- The soft gripping face of a robot palm. It must also press on a touch sensor.
- It lies on a curved plastic shell, whose surface may be recessed by 1 mm to seat it.
- Datum: the hand's mounting face at the wrist, z = 0, with x and y from its centre: x out of the palm, y toward the thumb.
- Area free for it: y −50 to 42, z 16 to 112, below the palm's top edge, which drops through (y, z) (−24, 112), (−31, 104.5) and (−46, 101.6), and outside the thumb's recess, whose edge runs through (y, z) (3.5, 14.5), (2, 49), (31, 54.5) and (56, 68.5).
- Sensor: 14 mm disc at (−8, 82), its face at x 12.9, in a 14.6 mm hole in the shell.
- It may stand up to 1 mm above the palm's surface.
- Load: a handle pressed on with 245 N, held for long periods.
- Oily parts and dust.
- 100 a year.

Oil rules out natural rubber, so the pad is NBR. It has to follow a doubly curved palm at an even thickness, which a flat cut sheet would not do without creases, so it is moulded.

It fills the 1 mm recess and stands 0.6 mm proud: 1.6 mm in all. Grooves 0.6 mm wide and 0.2 mm deep run across the face every 2.5 mm. They leave 1.4 mm of rubber under them.

The outline is one smooth closed curve that passes round the thumb's recess. Where the pad wraps toward the palm's sides, its back ends on a step, so that neither the rubber nor the shell runs out to a feather edge. Over that step the pad is thinner: about 0.5 mm at its very edge, and 0.3 mm under a groove.

Behind the face, an 11 mm stud reaches down to the sensor at x 12.9. It is smaller than the 14 mm disc, so it presses on the disc and not on the rim of the hole.

The model, in CadQuery:

```python
"""Palm pad."""

import math
import cadquery as cq

PALM_ROWS = [(9, -27, 29, -20.5, 17.4, (6, 6)), (15, -31, 31, -20.9, 17.2, (6, 6)), (23, -36, 36, -21.5, 16.8, (6, 5.5)),
             (33, -40.5, 40, -22.2, 16.2, (6, 5)), (45, -44.5, 43, -22.6, 15.6, (6, 4.6)), (56, -47.6, 47, -22.8, 15.6, (6, 4.7)),
             (65, -49.4, 50, -23, 15.6, (6, 4.7)), (77, -50.4, 44.5, -23, 14.6, (6, 4.5)), (90, -50.8, 43.8, -23, 14, (6, 4.5)),
             (103, -50.8, 43.8, -22, 13.4, (6, 4.5)), (120, -50, 43.8, -18.5, 12.6, (6, 4.5))]
PALM_WIDEST = -5
PAD_OUTLINE = [(-24, 20.5), (-14, 22.5), (-7.5, 29), (-4, 42), (2.5, 54), (15, 61.5), (31, 68), (39, 81), (37, 95), (23, 104), (0, 107),
               (-24, 104.5), (-41, 97), (-47, 85), (-47.4, 69), (-43.4, 49), (-37, 32), (-32, 24)]
PAD_PROUD, PAD_SUNK = 0.6, 1
PAD_LEDGE = [(13.2, 15), (13.2, 26), (10, 44), (10, 65), (9.1, 74), (9.1, 78), (10, 85), (10, 115)]
PAD_RIB_PITCH, PAD_GROOVE_W, PAD_GROOVE_DEPTH = 2.5, 0.6, 0.2
SENSOR_AT, SENSOR_D, SENSOR_T, SENSOR_X = (-8, 82), 14, 0.3, 12.6


def section(x, y0, y1, z0, z1, n, mid):
    """The outline across X at x, widest at height mid. n (above, below): 2 an ellipse, 6 nearly square."""
    y, half, edges = (y0 + y1) / 2, (y1 - y0) / 2, []
    for high, power in zip((z1 - mid, z0 - mid), n):
        turns = [k * math.pi / 400 for k in range(401)]
        rise = [abs(math.sin(t)) ** (2 / power) if 0 < k < 400 else 0 for k, t in enumerate(turns)]
        fine = [cq.Vector(x, y + half * math.copysign(abs(math.cos(t)) ** (2 / power), math.cos(t)), mid + high * r)
                for t, r in zip(turns, rise)]
        run = [0]
        for a, b in zip(fine, fine[1:]):
            run.append(run[-1] + (b - a).Length)
        spots = [(sum(r <= s for r in run) - 1, s) for s in (run[-1] * k / 16 for k in range(1, 16))]
        points = [fine[0], *(fine[i] + (fine[i + 1] - fine[i]) * ((s - run[i]) / (run[i + 1] - run[i])) for i, s in spots), fine[-1]]
        ways = [cq.Vector(0, 0, way * high).normalized() * (run[-1] / 16) for way in (1, -1)]
        edges.append(cq.Edge.makeSpline(points, tangents=ways, parameters=list(range(17)), scale=False))
    return cq.Wire.assembleEdges(edges)


def evened(rows, count=22):
    """Rows at even steps, on curves that pass through the given ones and never overshoot them."""
    flat = [(*r[:5], *r[5], r[6]) for r in rows]
    steps = [math.hypot(b[0] - a[0], max(abs(v - u) for u, v in zip(a[1:5], b[1:5]))) for a, b in zip(flat, flat[1:])]
    rates = [[(v - u) / h for u, v in zip(a, b)] for a, b, h in zip(flat, flat[1:], steps)]
    slopes = [rates[0], *([2 * p * q / (p + q) if p * q > 0 else 0 for p, q in zip(a, b)] for a, b in zip(rates, rates[1:])), rates[-1]]
    out = []
    for i in range(count):
        s, k = i * sum(steps) / (count - 1), 0
        while k < len(steps) - 1 and s > steps[k]:
            s, k = s - steps[k], k + 1
        t, h = s / steps[k], steps[k]
        r = [(1 + 2 * t) * (1 - t) ** 2 * a + t * (1 - t) ** 2 * h * p + t * t * (3 - 2 * t) * b + t * t * (t - 1) * h * q
             for a, b, p, q in zip(flat[k], flat[k + 1], slopes[k], slopes[k + 1])]
        out.append((*r[:5], (r[5], r[6]), r[7]))
    return out


def body(rows, wall, at):
    """A smooth solid along X through rows (x, y0, y1, z0, z1, n, mid), or what lies a wall inside it."""
    def slope(k, i):
        a, b = rows[max(k - 1, 0)], rows[min(k + 1, len(rows) - 1)]
        return (b[i] - a[i]) / (b[0] - a[0])

    inner = [(r[0], *(r[i] + wall * math.hypot(1, slope(k, i)) * (1 if i % 2 else -1) for i in range(1, 5)), *r[5:]) for k, r in enumerate(rows)]
    return cq.Solid.makeLoft([section(*row).moved(at) for row in evened(inner)])


def palm_body(wall):
    rows = [(z, y0, y1, -front, -back, n, -PALM_WIDEST) for z, y0, y1, back, front, n in PALM_ROWS]
    at = cq.Location(cq.Plane(origin=(0, 0, 0), xDir=(0, 0, 1), normal=(-1, 0, 0)))
    return cq.Workplane(obj=body(rows, wall, at))


def pad_bed():
    """All that lies behind the floor of the pad's seat, and behind its ledge."""
    ledge = (
        cq.Workplane("XZ")
        .polyline([(0, PAD_LEDGE[0][1]), *PAD_LEDGE, (0, PAD_LEDGE[-1][1])])
        .close()
        .extrude(60, both=True)
    )
    return palm_body(PAD_SUNK).union(ledge)


def pad_face():
    """All that lies behind the pad's ribbed face."""
    grooves = (
        cq.Workplane("YZ")
        .pushPoints([(0, k * PAD_RIB_PITCH) for k in range(9, 43)])
        .rect(120, PAD_GROOVE_W)
        .extrude(25)
        .cut(palm_body(PAD_GROOVE_DEPTH - PAD_PROUD))
    )
    return (
        cq.Workplane("YZ")
        .spline(PAD_OUTLINE, periodic=True, makeWire=True)
        .extrude(25)
        .intersect(palm_body(-PAD_PROUD))
        .cut(grooves)
    )


def pad_back():
    """All that lies behind the pad, whose stud presses on the sensor."""
    y, z = SENSOR_AT
    stud = (
        cq.Workplane("YZ", origin=(SENSOR_X + SENSOR_T, y, z))
        .circle((SENSOR_D - 3) / 2)
        .extrude(25 - SENSOR_X - SENSOR_T)
    )
    return pad_bed().cut(stud)


result = pad_face().cut(pad_back())
```
